- Body of the suction squeegee on a floor robot. It holds two 2 mm rubber blades to the floor, and air and water are drawn up between them.
- Datum: centreline x, drive axle y (rearward positive), floor z.
- Blades: the rear one 500 mm long, the front one slightly shorter; each is clamped by a strip with six M3 screws at z 22. Water must gather toward the middle.
- Above: a carrier plate at z 34, with M4 screws at (±85, 213). M5 clamping studs at (±120, 209) hold the whole squeegee.
- A 25 mm rubber hose elbow pushes on from above at (0, 217.5).
- Wall guide rollers: M5 screws at (±232, 185.3), seats at z 40.
- Room: rear casters swing to y 182 at x ±160; a mop begins at y 243 in the middle.
- Worst load: one tip snags with 308 N fore or aft, the peak push of both driven wheels.
- Detergent. 2,500 a year.

To gather water, the beam is a crescent: the rear face has a radius of 685 mm and the front face 1,140. The channel between them is 27 mm from front to rear in the middle and 9 at the tips, open toward the floor.

Curved, tapering walls with a spigot and many screw seats suit die casting. I use aluminium A380 with 2.5 mm walls and about 0.6° of draft, and the die opens vertically. The part is painted. Sharp inner corners would invite cracks in the casting and in the die, so the roots of the walls, pillars, ribs and bosses inside the channel have a radius of 1 mm. The spigot's foot has 0.5, as the beam's edge is only 0.6 mm away. The guide posts are almost as wide as the beam, which leaves no room for a radius at their feet.

A guide roller that snags with 308 N pulls 112 mm outside the clamping stud, which makes 34.5 N m. The channel's section there has about 1,000 mm³, so the stress is about 34 MPa; A380 yields at about 160.

The hose spigot is 25.4 mm at its root and 24.9 at the top, 20 mm high. Pillars inside the walls give the M3 clamp screws depth. Near the tips the channel is too narrow for pillars at the rear screws, so a rib crosses it instead. Pillars and ribs run down to the channel's mouth, so that none ends in a sharp step on the wall; air still passes below them, between the blades. Outside each rib the roof comes down to z 28, because higher up only 0.7 mm would part the rib from the guide post's root, too little for any radius. Bosses under the roof take the M4 and M5 threads, and two posts rise to z 40 for the guide rollers. All threads are drilled and tapped after casting.

CAD program (CadQuery, mm):

```python
"""Squeegee beam."""

import math
import cadquery as cq

SIDES = (1, -1)
DRAFT = 1
REAR_ARC, FRONT_ARC = (231, 685), (204, 1140)       # y in the middle, and radius, of the beam's faces
BEAM_HALF = 238
BEAM_Z = (14, 34)
CLAMP_SCREW_Z = 22
REAR_SCREWS_X, FRONT_SCREWS_X = (55, 163, 226), (55, 163, 212)
SPIGOT_Y, GUIDE_AT = 217.5, (232, 185.3, 40)
LATCH_STUD = (5, 14)
ROOT_R, FOOT_R = 1, 0.5             # at the roots inside the channel, and at the spigot's foot
CARRIER_SCREWS = [(s * 85, 213) for s in SIDES]
LATCH_SCREWS = [(s * 120, 209) for s in SIDES]


def tan(degrees):
    return math.tan(math.radians(degrees))


def arc_y(arc, x, out=0):
    """The y of one of the beam's faces at x; out moves it rearward."""
    middle, radius = arc
    return middle - radius + math.sqrt((radius + out) ** 2 - x * x)


def crescent(z, inset):
    """The beam's outline at z, moved inward."""
    half = BEAM_HALF - inset
    front, rear = arc_y(FRONT_ARC, half, inset), arc_y(REAR_ARC, half, -inset)
    return (
        cq.Workplane("XY", origin=(0, 0, z))
        .moveTo(-half, front)
        .threePointArc((0, arc_y(FRONT_ARC, 0, inset)), (half, front))
        .lineTo(half, rear)
        .threePointArc((0, arc_y(REAR_ARC, 0, -inset)), (-half, rear))
        .close()
        .val()
    )


def on_arc(arc, x, way):
    """A place on a face of the beam whose y points out of the beam; way is 1 behind it and -1 ahead."""
    turn = math.degrees(math.asin(x / arc[1]))
    return cq.Location((x, arc_y(arc, x), 0), (0, 0, 1), (0 if way > 0 else 180) - turn)


def clamp_places(way):
    arc, places = (REAR_ARC, REAR_SCREWS_X) if way > 0 else (FRONT_ARC, FRONT_SCREWS_X)
    return [on_arc(arc, s * x, way) for s in SIDES for x in places]


def beam_body(t):
    """A channel that opens toward the floor and narrows to its tips."""
    levels = [crescent(BEAM_Z[0], t), crescent(BEAM_Z[1] - 1.2 * t, t + 0.2)]
    return cq.Workplane(obj=cq.Solid.makeLoft(levels, True))


def footed(u, v, tip, root, d, d_root, r):
    """An upright round post that runs out with a radius into the face at root; it is sunk a little, to meet that face cleanly."""
    way, a = math.copysign(1, root - tip), d_root / 2
    root += 0.05 * r * way
    return (
        cq.Workplane("XZ")
        .moveTo(0, tip)
        .lineTo(d / 2, tip)
        .lineTo(a, root - way * r)
        .threePointArc((a + 0.293 * r, root - 0.293 * way * r), (a + r, root))
        .lineTo(a + r, root + way)
        .lineTo(0, root + way)
        .close()
        .revolve(360, (0, 0, 0), (0, 1, 0))
        .translate((u, v, 0))
    )


def rounded(room):
    """A hollow with a radius on every corner but those of its mouth."""
    return room.edges("not <Z").fillet(ROOT_R)


def shoulders(z, inset):
    """The outline of a pillar's shoulders at z, moved inward."""
    side, neck, r = 4.9 - inset, 3.45 - inset, ROOT_R + inset
    back, step, front = -1.5 - inset, -2.65 + inset, -4.1 + inset
    return (
        cq.Workplane("XY", origin=(0, 0, z))
        .moveTo(-side, back)
        .lineTo(-side, step)
        .lineTo(-neck - r, step)
        .tangentArcPoint((-neck, step - r), relative=False)
        .lineTo(-neck, front)
        .lineTo(neck, front)
        .lineTo(neck, step - r)
        .tangentArcPoint((neck + r, step), relative=False)
        .lineTo(side, step)
        .lineTo(side, back)
        .close()
        .val()
    )


def pillar(place):
    """It gives a clamp screw depth; its shoulders round the corners between it and the wall."""
    x, y, _ = (place * cq.Location((0, -3.9, 0))).toTuple()[0]
    post = footed(x, y, 13, BEAM_Z[1] - 3, 6.6, 7, ROOT_R).val()
    sides = cq.Solid.makeLoft([shoulders(32, 0), shoulders(13, 19 * tan(0.6))], True)
    return [post, sides.moved(place)]


def tip_block(points):
    """A block over the beam's right tip, square to the rear face at the last screw, from (x, z) points."""
    block = cq.Workplane("XZ").polyline(points).close().extrude(30, both=True)
    return cq.Workplane(obj=block.val().moved(on_arc(REAR_ARC, REAR_SCREWS_X[-1], 1)))


def hollows():
    """The channel, and a lower room in each tip."""
    roof = BEAM_Z[1] - 3        # at the last screw the channel is so narrow that a rib crosses it
    rib = tip_block([(-3, 32), (40, 32), (40, 13), (-3 + 19 * tan(DRAFT), 13)])
    channel = rounded(beam_body(2.5).cut(rib).cut(rib.mirror("YZ")))
    room = tip_block([(2.7, 13), (40, 13), (40, 28), (2.7 + 15 * tan(DRAFT), 28)])
    tip = rounded(beam_body(2.5).intersect(room))

    posts = []
    for way in SIDES:
        for place in clamp_places(way):
            if abs(place.toTuple()[0][0]) < 220:
                posts += pillar(place)
    posts += [footed(u, v, 24, roof, 8.6, 9, ROOT_R).val() for u, v in CARRIER_SCREWS]
    posts += [footed(u, v, 24, roof, 10, 10.4, ROOT_R).val() for u, v in LATCH_SCREWS]
    return [channel.val().cut(*posts).clean(), tip.val(), tip.mirror("YZ").val()]


def beam_casting():
    x, y, z = GUIDE_AT
    guide = (
        cq.Workplane("XZ")
        .polyline([(0, 28), (4.4, 28), (4.6, 32.5), (4.4, z), (0, z)])
        .close()
        .revolve(360, (0, 0, 0), (0, 1, 0))
    )
    beam = beam_body(0).union(footed(0, SPIGOT_Y, 54, BEAM_Z[1], 24.9, 25.4, FOOT_R))
    for s in SIDES:
        beam = beam.union(guide.translate((s * x, y, 0)))
    for hollow in hollows():
        beam = beam.cut(cq.Workplane(obj=hollow))
    bore = cq.Solid.makeCone(20.8 / 2, 20.2 / 2, 26, cq.Vector(0, SPIGOT_Y, 28), cq.Vector(0, 0, 1))
    return beam.cut(cq.Workplane(obj=bore))


beam = beam_casting()

clamp_screw = cq.Workplane("XZ", origin=(0, 1, CLAMP_SCREW_Z)).circle(3 / 2).extrude(9).val()
for way in SIDES:
    for place in clamp_places(way):
        beam = beam.cut(cq.Workplane(obj=clamp_screw.moved(place)))

beam = beam.cut(cq.Workplane("XY", origin=(0, 0, 22)).pushPoints(CARRIER_SCREWS).circle(4 / 2).extrude(18))
beam = beam.cut(cq.Workplane("XY", origin=(0, 0, 22)).pushPoints(LATCH_SCREWS).circle(LATCH_STUD[0] / 2).extrude(18))
beam = beam.cut(
    cq.Workplane("XY", origin=(0, 0, 29.5))        # blind, above the tips' roof
    .pushPoints([(s * GUIDE_AT[0], GUIDE_AT[1]) for s in SIDES])
    .circle(5 / 2)
    .extrude(15.5)
)

result = beam
```
